Datum, wheels straight: the ground under the middle of the front axle; x right, y rearward, z up.

- Task: guide and drive a soil-tool slide beside a steered front wheel.
- It mounts on the inboard face, x 200, of a 3 mm plate with holes at (y, z) (-69, 79), (-69, 114), (-32, 79), (-32, 98).
- The slide is a flat tube, 12.2 x 35.2 mm, centred at (183.5, -47). Its long side is turned 18° from fore-and-aft, rear end inboard. Stowed, its foot is at z 71; it drops 44 mm.
- An M4 screw at (194, -41.7) drives it from a gearmotor seated at z 137.5. The motor, 10 x 12 mm and 21 high, hangs from its gearbox 9 mm behind the screw, with a 6 mm plug under it. Up to 110 N of upward push goes into a 4 x 8 x 3 ball bearing at the screw's foot, held by a collar that takes a 6 mm box spanner from below.
- A 28 x 6 x 2 load cell at z 138 holds a rope with up to 63 N. The rope is at (182.8, -41.1), and the cell runs rearward from it.
- Two parts of the slide reach toward the plate and drop with it: an arm with the screw's nut, y -47.3 to -38, stowed at z 124.5 to 137, and a 10 mm rope sheave at (192.8, -52.4), stowed at z 136, in a boss 8.6 mm wide.
- The sheave's rope ends at (196.9, -51.1) in a tensioner: an M2 stud with a square barrel, a 4 mm spring from z 74.4 to 81.4, and a nut under it.
- A home switch, 4 mm wide, 1.5 deep and 3 high, sits on the rear face at x 176.5, z 133.
- The wheel's cap, 2.6 mm thick, comes down over the block to z 131; what stands higher must fit inside it.
- The stowed tools should be visible. The slide's tube has a slot for each, 4.5 mm wide up to z 93, that faces ahead and inboard.
- Grit and dust. One a year.

Slide way, motor cradle, load cell ledge and bearing seat all crowd into one small block, so it is printed in PA12. Only the bearing seat needs a true bore: it is bored to 8.03 mm, and the outer ring is bonded in.

The push runs up from the collar through the bearing into a 2.5 mm shelf. The shelf touches the flat of the outer ring on about 6 mm²: 110 / 6 = 18 MPa. The gearbox then carries none of it.

The block is open toward the plate. Motor and screw go in from that side, and the plate closes it. A bay under the bearing lets the spanner reach the collar with nothing taken off.

The slide has 0.25 mm of play on each side. Two upright slots, 4.5 x 18 mm, show the tools. Four 1.7 mm pilots take 2.2 mm tapping screws through the plate.

CAD program (CadQuery, mm):

```python
"""Right tool housing. It is drawn as the left one and mirrored: x points to the rover's left here, so the finished part lies at negative x."""

import math
import cadquery as cq

PLAY = 0.3
WHEEL_R = 80
FRONT_X = 230
KING_OFFSET = 44  # from the wheel's middle to the kingpin
KNUCKLE_FLATS = (14, -9)
STAY_Z = KNUCKLE_FLATS[0] - KING_OFFSET  # inner face of the pod plate
CAP_WALL = 2.6
CAP_RIM = 131
CAP_SECTION = [(-61, 30), (27, 30), (27, 67), (20, 84.5), (0, 87.5), (-26, 87), (-43, 85), (-57, 73), (-61, 60)]  # along the axle, radius; the bevel clears the wheel's shoulder by 3
STAY_X = FRONT_X + STAY_Z
HOUSING_PLAN, HOUSING_Z = [(171, -27.5), (172, -46), (184, -74), (STAY_X, -74), (STAY_X, -27.5)], (71, 80, 137.5)  # underside, floor, the gearbox's seat
HOUSING_SCREWS, HOUSING_PILOT = [(-69, 79), (-69, 114), (-32, 79), (-32, 98)], 1.7
SLIDE, TOOL_PITCH = cq.Plane(cq.Location((183.5, -47, 0), (0, 0, 1), 18)), 23  # the slide's own frame: X outboard, Y from the front tool to the rear one
TOOL_WINDOW, TOOL_WINDOW_Z, TOOL_WINDOW_TURN = (4.5, 18), 84, 227  # each tool shows through a slot
SLIDE_PLAY = 0.25
CARRIAGE = (7.6, 7, 2.8)
CARRIAGE_PLAY = 0.5
SHEATH_WALL = 1.8
SHEATH_BOSS = (9.7, 8.6, 129.5)
SHEAVE = (10, 8, 2.4)
PUSH_SHEAVE = (1.2, 1.6, 76)
LIFT_SHEAVE = (7.2, -8, 136)
ROPE_D = 0.5
TERMINAL = (2, 6.5, 6.5)
TENSION_SPRING, TENSION_Z = (4, 0.5, 5.5, 10), (74.4, 81.4, 84)  # outside, wire, coils, free length: 8 N as fitted; the nut's face, and the roof above the spring
LOAD_CELL = (28, 6, 2)
CELL_TIP = 2.5
CELL_FREE = 12
CELL_SCREWS = (15, 22)
CELL_Z = 138
CELL_LEDGE = (124.5, 130)
LEAD_AT = (194, -41.7)
LEAD_D = 4
ARM_Y = (-47.3, -38)
TOOL_MOTOR = (10, 12, 21)
TOOL_MOTOR_OFFSET = 9
CRADLE_Z = 103.5
CRADLE_CORNER = (185.6, -30.2, 127)
THRUST_BEARING = (4, 8, 3)
THRUST_Z = 74.5
THRUST_RELIEF = 6.2
THRUST_SEAT, SPANNER_BAY = THRUST_BEARING[1] + 0.03, (-12.5, 7)  # the outer ring is bonded in; the bay under it, along the slide's Y
HOME_Z = 133
HOME_SWITCH = (4, 1.5, 3)
HOME_AT = (176.5, -27.8)


def polar(r, degrees):
    return r * math.cos(math.radians(degrees)), r * math.sin(math.radians(degrees))


def inset(plan, by):
    """An anticlockwise outline with its edges moved inward."""
    ways = [(cq.Vector(b) - cq.Vector(a)).normalized() for a, b in zip(plan, plan[1:] + plan[:1])]
    out = []
    for k, (x, y) in enumerate(plan):
        u, v = ways[k - 1], ways[k]
        turn = u.cross(v).z
        move = (v - u) * (by / turn) if abs(turn) > 0.2 else cq.Vector(-u.y - v.y, u.x + v.x) * (by / 2)
        out.append((x + move.x, y + move.y))
    return out


def ring(workplane, plan, r):
    """An outline with its corners eased, each over its own r."""
    pts = [cq.Vector(p) for p in plan]
    for k, (p, d) in enumerate(zip(pts, r)):
        a, b = [p + (q - p).normalized() * min(d, 0.45 * (q - p).Length) for q in (pts[k - 1], pts[(k + 1) % len(pts)])]
        workplane = workplane.lineTo(a.x, a.y) if k else workplane.moveTo(a.x, a.y)
        if d:
            workplane = workplane.bezier([p.toTuple(), b.toTuple()], includeCurrent=True)
    return workplane.close()


def block(x0, x1, y0, y1, z0, z1, frame="XY"):
    return cq.Workplane(frame).workplane(offset=z0).moveTo(x0, y0).box(x1 - x0, y1 - y0, z1 - z0, centered=False)


def rod(x, y, z0, z1, d):
    """An upright cylinder."""
    return cq.Workplane("XY", origin=(x, y, z0)).circle(d / 2).extrude(z1 - z0)


TOOLS_AT = [SLIDE.toWorldCoords((0, side * TOOL_PITCH / 2, 0)) for side in (1, -1)]
TOOL_MOTOR_AT = (LEAD_AT[0], LEAD_AT[1] + TOOL_MOTOR_OFFSET)
CARRIAGE_END = TOOL_PITCH / 2 + CARRIAGE[0] / 2
ROPE_R = (SHEAVE[1] + ROPE_D) / 2
CELL = SLIDE.toWorldCoords((PUSH_SHEAVE[0], PUSH_SHEAVE[1] + ROPE_R, CELL_Z))
TENSIONER = SLIDE.toWorldCoords((LIFT_SHEAVE[0] + ROPE_R, LIFT_SHEAVE[1], 0))
LEDGE_HALF = LOAD_CELL[1] / 2 + 0.5


def under_cap(gap):
    """All that lies so far inside the front cap."""
    wall = CAP_WALL + gap
    section = inset(CAP_SECTION, wall)
    section[:2] = [(u, CAP_SECTION[0][1] - 8 - wall) for u, _ in section[:2]]
    axle = cq.Workplane("XZ", origin=(FRONT_X, 0, WHEEL_R))
    return ring(axle, section, [0, 0, 0, 3, 8, 8, 7, 6, 6]).revolve(360, (0, 0), (1, 0))


def sheath_outside(play, z0, z1):
    """The sheath's tube; with play, its way in the housing."""
    grow = CARRIAGE_PLAY + SHEATH_WALL + play
    return (
        cq.Workplane(SLIDE)
        .workplane(offset=z0)
        .rect(CARRIAGE[0] + 2 * grow, 2 * (CARRIAGE_END + grow))
        .extrude(z1 - z0)
        .edges("|Z")
        .fillet(CARRIAGE[2] + grow)
    )


def sheath_arm(play, x1, z0, z1):
    return block(SLIDE.origin.x, x1, ARM_Y[0] - play, ARM_Y[1] + play, z0, z1)


def lead_notch(half, z0, z1):
    """Open toward the pod plate, from where the motor and its screw come."""
    return block(LEAD_AT[0] - half, STAY_X, LEAD_AT[1] - half, LEAD_AT[1] + half, z0, z1)


def tool_windows():
    w, h = TOOL_WINDOW
    slot = cq.Sketch().rect(h, w).vertices().fillet(w / 2 - 0.05)
    way = (*polar(1, TOOL_WINDOW_TURN), 0)
    return [cq.Workplane(cq.Plane((at.x, at.y, TOOL_WINDOW_Z), (0, 0, 1), way)).placeSketch(slot).extrude(25) for at in TOOLS_AT]


def make_tool_housing():
    under, floor, seat_z = HOUSING_Z
    (x, y), top, rear, (_, spring_top, roof) = TOOL_MOTOR_AT, CAP_RIM - 0.5, HOUSING_PLAN[0][1], TENSION_Z
    (foot, ledge), bore, barrel = CELL_LEDGE, TENSION_SPRING[0] + 1.2, TERMINAL[0] / 2 + 0.15
    free, end = CELL.y + CELL_FREE, CELL.y + LOAD_CELL[0] - CELL_TIP

    body = ring(cq.Workplane("XY", origin=(0, 0, under)), HOUSING_PLAN, [2, 10, 6, 0, 0]).extrude(top - under)
    body = body.faces("<Z").edges("not >X").chamfer(1.2)
    for window in tool_windows():
        body = body.cut(window)

    # Tower for the motor and the home switch
    tower = (
        cq.Workplane("XY", origin=(0, 0, top))
        .polyline([(173.5, rear), (173.5, rear - 4), (183, ARM_Y[1]), (STAY_X, ARM_Y[1]), (STAY_X, rear)])
        .close()
        .extrude(seat_z - top)
        .intersect(under_cap(0.5))
    )
    body = body.union(tower)
    switch = block(-HOME_SWITCH[0] / 2 - PLAY, HOME_SWITCH[0] / 2 + PLAY, 0, 3, 0, 10)
    body = body.cut(switch.translate((*HOME_AT, HOME_Z - HOME_SWITCH[2] / 2 - PLAY)))

    # Ledge for the load cell
    cell_ledge = (
        cq.Workplane("YZ")
        .workplane(offset=CELL.x - LEDGE_HALF)
        .polyline([(free, foot), (rear, foot), (rear + ledge - foot, ledge), (end, ledge), (end, CELL_Z), (free, CELL_Z)])
        .close()
        .extrude(2 * LEDGE_HALF)
    )
    body = body.union(cell_ledge)
    for at in CELL_SCREWS:
        body = body.cut(rod(CELL.x, CELL.y + at, CELL_Z - 5.5, CELL_Z, HOUSING_PILOT))

    # Ways of the sheath, its arm and its lift sheave
    body = (
        body.cut(sheath_outside(SLIDE_PLAY, under, CELL_Z))
        .cut(sheath_arm(SLIDE_PLAY, STAY_X, floor, seat_z))
        .cut(block(0, 20, LIFT_SHEAVE[1] - SHEATH_BOSS[1] / 2 - SLIDE_PLAY, 0, roof, seat_z, SLIDE))
    )

    # The motor's cradle, which the pod plate closes, with room for its plug and for the turn of its cores
    body = (
        body.cut(rod(x, y, CRADLE_Z, seat_z, TOOL_MOTOR[1] + 2 * 0.2))
        .cut(block(x, STAY_X, ARM_Y[1], rear, CRADLE_Z, seat_z))
        .cut(block(CRADLE_CORNER[0], x, CRADLE_CORNER[1], rear + 3, CRADLE_Z, CRADLE_CORNER[2]))
    )

    # Seat of the screw's thrust bearing, over an open bay in which box spanners reach the collar and the tensioner's nut
    r, depth, lead = THRUST_SEAT / 2, THRUST_BEARING[2], 0.4
    seat = (
        cq.Workplane("XZ", origin=(*LEAD_AT, THRUST_Z))
        .polyline([(0, 0), (r + lead, 0), (r, lead), (r, depth), (0, depth)])
        .close()
        .revolve(360, (0, 0), (0, 1))
    )
    body = (
        body.cut(block(0, 20, *SPANNER_BAY, under, THRUST_Z, SLIDE))
        .cut(seat)
        .cut(rod(*LEAD_AT, under, floor, THRUST_RELIEF))
        .cut(lead_notch(LEAD_D / 2 + 0.1, under, floor))
    )

    # The tensioner's pocket, with a square hole that keeps its stud from turning, and the screws from the pod plate
    for hole in (
        rod(0, 0, under, spring_top, bore),
        block(0, bore, -bore / 2, bore / 2, under, spring_top),
        block(-barrel, barrel, -barrel, barrel, spring_top, roof),
    ):
        body = body.cut(hole.translate(TENSIONER))
    screws = cq.Workplane("YZ").workplane(offset=STAY_X).pushPoints(HOUSING_SCREWS).circle(HOUSING_PILOT / 2).extrude(-7.5)
    return body.cut(screws)


part = make_tool_housing()

result = part.mirror("YZ")
```
